Job: lock a toothed shank inside a hollow piston rod, so that a clamp's opening can be set in steps. Heights are from the rod's axis.

The shank has a flat at 3 mm with 60 degree grooves across it, 1.5 mm apart and 1.1 mm deep. The rod is 11.5 mm in diameter over its last 16 mm. Midway along that length its wall has a slot 9.1 mm long and 5 mm wide with round ends. A collar over the rod, 16 mm long, has a lengthwise keyway, 5 mm wide, with its roof at 11.3 mm. An M8 screw with a 5.5 mm flat tip comes down through that roof, in a thread that runs on through the keyway's walls to the collar's bore, and presses with up to 9.4 kN.

The piece must transmit 754 N along the rod, lift clear of the grooves when the screw is slackened, not fall into the rod when the shank is out, and keep the collar from turning. 1,500 a year, greased.

The pawl is a small T. Its nose, 9 by 4.9 mm with round ends, goes through the rod's slot. Its back, 16 by 4.9 mm and also with round ends, is too long for the slot, so it cannot drop through, and it lies in the collar's keyway to stop the collar turning. Between the screw's thread and the round ends, its straight sides bear on the keyway's walls over about 2.4 mm on either side of the screw.

Each part is 4 mm high. Locked, the tooth crests stand at 2.1 mm and engage the shank by 0.9 mm. The top is then at 10.1 mm, so the pawl can rise 1.2 mm before the keyway's roof stops it, which frees the teeth.

Six teeth match the shank's 1.5 mm pitch. Half the nose's area, about 19.5 mm², shears under 754 N with 39 MPa. The screw's tip is the harder load: 9.4 kN on about 23 mm² is about 410 MPa, repeated at each setting. The pawl is therefore milled and grooved in 42CrMo4, then hardened to 50 HRC.

The model, in OpenSCAD:

```openscad
// Pawl, drawn upside down: teeth on top, and Z = 0 on the face that the screw presses, 10.1 mm from the rod's axis when locked. It is laid into the rod's open slot; its back is the key that clocks the collar, and keeps it from dropping through

$fn = 96;
eps = 0.01;

SHANK_D = 8.45;
TOOTH_PITCH = 1.5;
TOOTH_H = 1.1;
TOOTH_ANGLE = 60;
TOOTH_SLOPE = tan(TOOTH_ANGLE / 2);
COLLAR_L = 16;
PAWL_L = 8;
PAWL_W = 4.9;
PAWL_NOSE_L = 4;
PAWL_TEETH = 6;
PAWL_BACK = [COLLAR_L, PAWL_W];
PAWL_NOSE = [PAWL_TEETH * TOOTH_PITCH, PAWL_W];


module oblong(size) {
    hull()
        for (side = [-1, 1])
            translate([side * (size[0] - size[1]) / 2, 0])
                circle(d = size[1]);
}


module tooth_gap(crest) {
    half_w = (TOOTH_H + eps) * TOOTH_SLOPE;
    rotate([90, 0, 0])
        linear_extrude(2 * SHANK_D, center = true)
            polygon([[0, crest - TOOTH_H], [half_w, crest + eps], [-half_w, crest + eps]]);
}


module pawl() {
    difference() {
        union() {
            linear_extrude(PAWL_L - PAWL_NOSE_L) oblong(PAWL_BACK);
            linear_extrude(PAWL_L) oblong(PAWL_NOSE);
        }
        for (i = [0 : PAWL_TEETH])
            translate([(i - PAWL_TEETH / 2) * TOOTH_PITCH, 0, 0])
                tooth_gap(PAWL_L);
    }
}

pawl();
```
